- Sits on the end of a gripper finger and presses a rubber pad against the side of a lidded microplate.
- Datum: the finger's centre plane and top edge. The finger is 4.76 mm thick and 8 mm high, with an M2.5 thread in its top.
- Plate, gripped: body 7.4 mm from the centre plane, lid 6.2 mm.
- Heights below the top edge: lid's lower rim 7.7 mm, plate's bottom flange 12.7 mm, nest floor 15.1 mm.
- Pad: 36 x 3 mm, 1.5 mm thick, glued on.
- The shoe must swivel 0.35° on the finger while it is set, to make up for the finger's bending.
- Grip force 25 N.
- One shape for both fingers; 3,000 a year.

The pad has to press below the finger, in a band only 5 mm high between lid and flange. So the shoe straddles the finger and reaches 11.8 mm down, 3.3 mm above the nest.

It starts as a 40 mm length sawn from 6061 flat bar, 11.1 x 14.3 mm, so the outside needs no milling. A slot, a relief and one hole finish it.

The slot is 5.16 mm wide, 0.4 mm more than the finger. Turning the 40 mm shoe by 0.35° takes 40 x 0.0061 = 0.24 mm, so it can be set on a gauge before its screw is tightened. A 2.5 mm web on top carries that screw.

The inner face is cut back 1 mm above a 3 mm high ledge. The ledge takes the pad at the right height, and the relief leaves 1.3 mm to the lid. Without it there would be 0.3 mm, and a loose lid would rub. The shape is symmetric end to end, so it fits either finger.

The model, in CadQuery:

```python
"""Finger shoe. It straddles the finger's end; its origin is the seat of its screw on the finger."""

import cadquery as cq

PLATE = 4.76
CLEAR = {2.5: 2.9}

SHOE_SIZE, SHOE_WEB, SHOE_PLAY, SHOE_LEDGE = (40, 11.112, 14.287), 2.5, 0.4, 1  # the shoe is sawn from flat bar
PAD_SIZE = (36, 3, 1.5)
SHOE_INNER, LEDGE_TOP = -PLATE / 2 - SHOE_WEB, SHOE_WEB - SHOE_SIZE[2] + PAD_SIZE[1]

length, wide, high = SHOE_SIZE

lid_relief = (
    cq.Workplane("XY", origin=(0, SHOE_INNER - SHOE_LEDGE, LEDGE_TOP))
    .box(length + 2, SHOE_LEDGE, high, centered=(True, False, False))
)

shoe = (
    cq.Workplane("XY", origin=(0, SHOE_INNER - SHOE_LEDGE, SHOE_WEB - high))
    .box(length, wide, high, centered=(True, False, False))
    .cut(lid_relief)
    # slot
    .copyWorkplane(cq.Workplane("XY"))
    .rect(length + 2, PLATE + SHOE_PLAY)
    .cutBlind(SHOE_WEB - high)
    # screw hole
    .copyWorkplane(cq.Workplane("XY"))
    .circle(CLEAR[2.5] / 2)
    .cutBlind(SHOE_WEB + 0.5)
)

result = shoe
```
